Under the lips of a circular T-slot, this nut pulls a swing stop down on its track. The slot is 5.8 mm wide on a 17 mm radius. Beneath its 3 mm aluminium lips the channel runs from radius 12.5 to 21.5 and is 3.4 mm high. An M4 screw, tightened to 4.2 kN, comes down through the slot and ends 3 mm below the lips' underside. The nut must slide round the channel when the screw is loose, and must not turn with it. Each unit has two, and at the widest setting their screws are only 26 degrees apart round the track. That makes 3,000 a year. The lips should not be marked when the stop takes a blow.

Only 3 mm of thread fits under the lips, or about four turns of M4 for 4.2 kN, so I choose 42CrMo4. It is laser cut from 3 mm plate, then drilled and tapped.

The outline is part of a ring, from radius 12.7 to 21.3. It follows the channel with 0.2 mm of room on each side, and so cannot turn with the screw. It reaches 1.4 mm under each lip. Over its length of 32 degrees that makes about 24 mm², with the outer lip's chamfer taken off, but only 10 of it on the inner lip, where half the pull gives roughly 200 MPa on average, and more near the short end. Whether that marks the lip is to be tested.

A nut of that length with its hole in the middle would need 32 degrees between screws. So the hole is off centre, with 12 degrees on one side and 20 on the other. One nut is turned over, their short ends meet, and 24 degrees fit within the 26. The corners are rounded to 0.8 mm, so that they slide without catching.

The part in CadQuery (millimetres):

```python
"""Track nut. The two lie with their short ends together, one turned over."""

import math
import cadquery as cq

STOP_R = 17
CLAMP_SCREW = 4
TRACK_NUT_W, TRACK_NUT_T, TRACK_NUT_R, TRACK_NUT_ENDS = 8.6, 3, 0.8, (-20, 12)  # ends: degrees from its screw


def circle_of(radius, angles):
    return [(radius * math.cos(math.radians(a)), radius * math.sin(math.radians(a))) for a in angles]


def track_nut_outline():
    """About its screw, with x outward."""
    start, end = TRACK_NUT_ENDS
    angles = (start, (start + end) / 2, end)
    inner = circle_of(STOP_R - TRACK_NUT_W / 2, angles)
    outer = circle_of(STOP_R + TRACK_NUT_W / 2, angles)
    return (
        cq.Workplane("XY", origin=(-STOP_R, 0, 0))
        .moveTo(*inner[0])
        .lineTo(*outer[0])
        .threePointArc(outer[1], outer[2])
        .lineTo(*inner[2])
        .threePointArc(inner[1], inner[0])
        .close()
    )


result = (
    track_nut_outline()
    .extrude(TRACK_NUT_T / 2, both=True)
    .edges("|Z")
    .fillet(TRACK_NUT_R)
    .faces(">Z")
    .workplane(origin=(0, 0, 0))
    .hole(CLAMP_SCREW)
)
```
